The rear bay of a yard tractor needs a roof that also reaches forward over both tyres, down to the side decks. Counting forward from the rear axle and down from the roof's level, the rear face meets it at −775 over a width of 2,150 mm, the load deck's end wall at +15 between the wheel humps (±780), and each side deck at +750, 205 down, from 700 to 1,045 off the centre line; the tyres, 500 in radius, rise to 150 below roof level. A mast stands at −415 on four M12 bolts, 190 square, that go through to a bridge underneath, sensor leads pass up, two camera pods stand at ±798, each on two M5 screws at −660 and −560, a hand must reach plugs at −825, 215 down, a sensor box of about 30 kg covers the roof from −727 to −250, and 40 are needed a year, for use in rain.

At 40 a year the roof should need no press tool, so it is made of flat facets: one blank of 2.5 mm S235, laser-cut, folded with an inside radius of 3 and welded to its neighbours. Keeping roof, slopes and toes in one piece saves seams above the tyres, where water is thrown up.

From the roof's front edge a strip on each side bends down by about 29°, falls 205 mm over 365 and flattens into a toe. A small triangle beside each slope closes the corner toward the wheel arch. The blank unfolds to about 1,580 mm in length, so it needs sheet wider than 1,500.

The mast's bolts have 13.5 mm holes and clamp the sheet on the bridge, so the sheet itself carries no mast load. A 32 mm hole and five of 20 take grommets for leads, and four of 5.5 take the pods' screws. The hand hole, 320 × 100, lies at −660, where the sensor box keeps falling rain off. But the roof is level, and the box's edge stands 1 mm above it and only 17 from the hole, so standing water would creep in at a flush hole. A rubber strip 10 wide and 10 high therefore runs all round the hole, and leaves 7 to the box's edge. It is bonded on after welding and painting; the program draws it in one with the sheet.

The part in CadQuery (millimetres):

```python
"""Rear top. x to the right, y forward, z up; the origin is on the floor midway between the axles.
The rear axle lies at y = -2150, and the roof's level, the underside of its sheet, at z = 1210."""

import math
import cadquery as cq

WHEELBASE = 4300
AXLE_Y = WHEELBASE / 2
SHELL_T = 2.5
SHELL_R = 3
TOP_Z = 1210
BELT_Z = 1060
DECK_Z = 1005
BROW_Y, FACE_Y = -2925, -3075  # y of the rear face at its top edge and its middle
TAIL_X, BROW_X = 1105, 1075
REAR_ARCH_X = 1180
HUMP_X = 780
WALL_Y, BAY_Y, TOE_Y = 2135, 1400, -1755  # end wall, toe's end and toe's bend; the first two are used with a minus
ARCH_LAP = 60
LIP_R = 550
REAR_LIP_Z = 545
LIP_CUT = LIP_R + SHELL_T + 0.5
TROUGH_X = 700
MAST_Y = -2565
MAST_PITCH = 190
SMALL_LIDAR_AT = (400, -80)
POD_AT = (798, -2870)
POD_SCREWS = [(0, 60), (0, 160)]
BEAM = (100, 200)
BEAM_X = 400
BEAM_OUT = BEAM_X + BEAM[0] / 2
GROMMET_HOLE = 20
MAST_GROMMET = (32, 19)
CLEAR = {5: 5.5, 12: 13.5}
SIDES = (1, -1)


def opposite(facet):
    """The same facet on the left side."""
    return [(-x, y, z) for x, y, z in reversed(facet)]


def across(points):
    """A facet that spans the middle, from its corners on the right."""
    return points + opposite(points)


def normal_of(facet):
    corners = [cq.Vector(*p) for p in facet]
    return sum((a.cross(b) for a, b in zip(corners, corners[1:] + corners[:1])), cq.Vector()).normalized()


def sides_of(facet):
    return list(zip(facet, facet[1:] + facet[:1]))


def way_of(side):
    return (cq.Vector(*side[1]) - cq.Vector(*side[0])).normalized()


def fold(facets, t, r, skin=()):
    """Sheet metal. Facets run anticlockwise seen from the side that the sheet lies on; each is bent from an earlier one along the edge
    that they share. Its other shared edges are weld seams: they meet at the inner corner, and stand back where the sheets would cross."""
    def angle(facet, other, side):
        n, m = normal_of(facet), normal_of(other)
        return math.atan2(n.cross(m).dot(way_of(side)), n.dot(m))

    bends = [next((j, i, side[::-1]) for j in range(i) for side in sides_of(facets[i]) if side[::-1] in sides_of(facets[j])) for i in range(1, len(facets))]
    bent = {s for *_, side in bends for s in (side, side[::-1])}
    trimmed = {}
    pieces = []
    for facet in facets:
        normal, lines = normal_of(facet), []
        for side in sides_of(facet):
            other = next((f for f in (*facets, *skin) if side[::-1] in sides_of(f)), None)
            a = angle(facet, other, side) if other else 0
            if side in bent:
                back = (r + t * (a < 0)) * math.tan(abs(a) / 2)
            else:
                back = 0.3 * (other in facets) + t * math.tan(max(-a, 0) / 2)
            lines.append((normal.cross(way_of(side)), back))
        corners = []
        for p, (m, u), (n, v) in zip(facet, lines[-1:] + lines[:-1], lines):
            c = m.dot(n)
            if c > 0.9999:
                shift = m * max(u, v)
            else:
                shift = (m * (u - c * v) + n * (v - c * u)) * (1 / (1 - c * c))
            corners.append(cq.Vector(*p) + shift)
        trimmed.update(zip(sides_of(facet), sides_of(corners)))
        plane = cq.Plane(corners[0], corners[1] - corners[0], normal)
        flat = [plane.toLocalCoords(c) for c in corners]
        pieces.append(cq.Workplane(plane).polyline([(c.x, c.y) for c in flat]).close().extrude(t))
    for j, i, side in bends:
        a, normal, way = angle(facets[j], facets[i], side), normal_of(facets[j]), way_of(side)
        start = trimmed[side][0]
        spans = [sorted((p - start).dot(way) for p in trimmed[s]) for s in (side, side[::-1])]
        ends = [(cq.Vector(*p) - start).dot(way) for p in side]
        relief = [t * sum(p in s for s in bent) / 4 if sum(p in s for s in bent) > 2 else 0 for p in side]  # where two bends meet
        low = max(spans[0][0], spans[1][0], ends[0]) + relief[0]
        high = min(spans[0][1], spans[1][1], ends[1]) - relief[1]
        axis_y, axis_way = (-r, 1) if a > 0 else (r + t, -1)
        pieces.append(
            cq.Workplane(cq.Plane(start + way * low, way, way.cross(normal)))
            .rect(high - low, t, centered=False)
            .revolve(abs(math.degrees(a)), (0, axis_y), (axis_way, axis_y))
        )
    sheet = pieces[0]
    for piece in pieces[1:]:
        sheet = sheet.union(piece)
    return sheet


def at_height(a, b, z):
    """The point of the line through a and b whose last coordinate is z."""
    return tuple(p + (q - p) * (z - a[-1]) / (b[-1] - a[-1]) for p, q in zip(a, b))


def lip_y(z, more=0):
    """How far from the axle the panels meet the lip at that height."""
    return math.sqrt((LIP_CUT + more) ** 2 - max(z - REAR_LIP_Z, 0) ** 2)


def rear_skin():
    """The facets of the rear top, and those of the shell that it is welded to; those of a pair are the right one's."""
    brow, belt = (BROW_X, BROW_Y, TOP_Z), (TAIL_X, FACE_Y, BELT_Z)
    ridge_x, tip_z = 1120, 1020
    valley, valley_top = (TAIL_X, -2955, BELT_Z), (BROW_X, -2690, TOP_Z)
    corner, lap = (REAR_ARCH_X, -2820, BELT_Z), (TAIL_X, valley[1] + ARCH_LAP, BELT_Z)
    ridge, ridge_end = (ridge_x, -2440, TOP_Z), (ridge_x, -2120, TOP_Z)
    tip = (at_height(corner, ridge, tip_z)[0], lip_y(tip_z, 1) - AXLE_Y, tip_z)
    foot, inner_foot = (1045, TOE_Y, DECK_Z), (TROUGH_X, TOE_Y, DECK_Z)
    inner_ridge, wall_top = (HUMP_X, ridge_end[1], TOP_Z), (HUMP_X, -WALL_Y, TOP_Z)
    slope = [ridge_end, foot, inner_foot, inner_ridge]
    toe = [foot, (foot[0], -BAY_Y, DECK_Z), (TROUGH_X, -BAY_Y, DECK_Z), inner_foot]
    gusset = [ridge_end, tip, foot]
    cheek = [wall_top, inner_ridge, inner_foot, (TROUGH_X, -WALL_Y, DECK_Z)]
    top = [across([brow, valley_top, ridge, ridge_end, inner_ridge, wall_top]), slope, opposite(slope), toe, opposite(toe), gusset, opposite(gusset)]
    welded = [across([belt, brow]), across([wall_top, cheek[-1]]), cheek, [belt, lap, valley_top, brow], [corner, ridge, valley_top]]
    return top, welded + [opposite(f) for f in welded]


ROOF_Z = TOP_Z + SHELL_T
PODS = [(s * POD_AT[0], POD_AT[1]) for s in SIDES]
POD_LEAD = 110
WINDOW_LEAD = (0, MAST_Y - 165)
SMALL_LIDAR_LEADS = [(s * BEAM_OUT, MAST_Y + SMALL_LIDAR_AT[1]) for s in SIDES]
TOP_LEADS = [WINDOW_LEAD, *SMALL_LIDAR_LEADS] + [(x, y + POD_LEAD) for x, y in PODS]


def holes(places, d, depth=4):
    return cq.Workplane("XY", origin=(0, 0, ROOF_Z)).pushPoints(places).circle(d / 2).extrude(-depth)


def make_rear_top():
    top, welded = rear_skin()
    part = fold(top, SHELL_T, SHELL_R, welded)

    mast_screws = [(x * MAST_PITCH / 2, MAST_Y + y * MAST_PITCH / 2) for x in SIDES for y in SIDES]
    pod_screws = [(x + dx, y + dy) for x, y in PODS for dx, dy in POD_SCREWS]
    part = (
        part.cut(holes(mast_screws, CLEAR[12]))
        .cut(holes([(0, MAST_Y)], MAST_GROMMET[0]))
        .cut(holes(TOP_LEADS, GROMMET_HOLE))
        .cut(holes(pod_screws, CLEAR[5]))
    )

    hand_hole, rim = (0, MAST_Y - 245, ROOF_Z), 10  # the hole leads to the plugs, under the sensor box; a rubber strip, rim wide and high, is bonded round it
    strip = (
        cq.Workplane("XY", origin=hand_hole)
        .rect(320 + 2 * rim, 100 + 2 * rim)
        .extrude(rim)
        .edges("|Z")
        .fillet(30 + rim)
    )
    window = (
        cq.Workplane("XY", origin=hand_hole)
        .rect(320, 100)
        .extrude(rim + 5, both=True)
        .edges("|Z")
        .fillet(30)
    )
    return part.union(strip).cut(window)


result = make_rear_top()
```
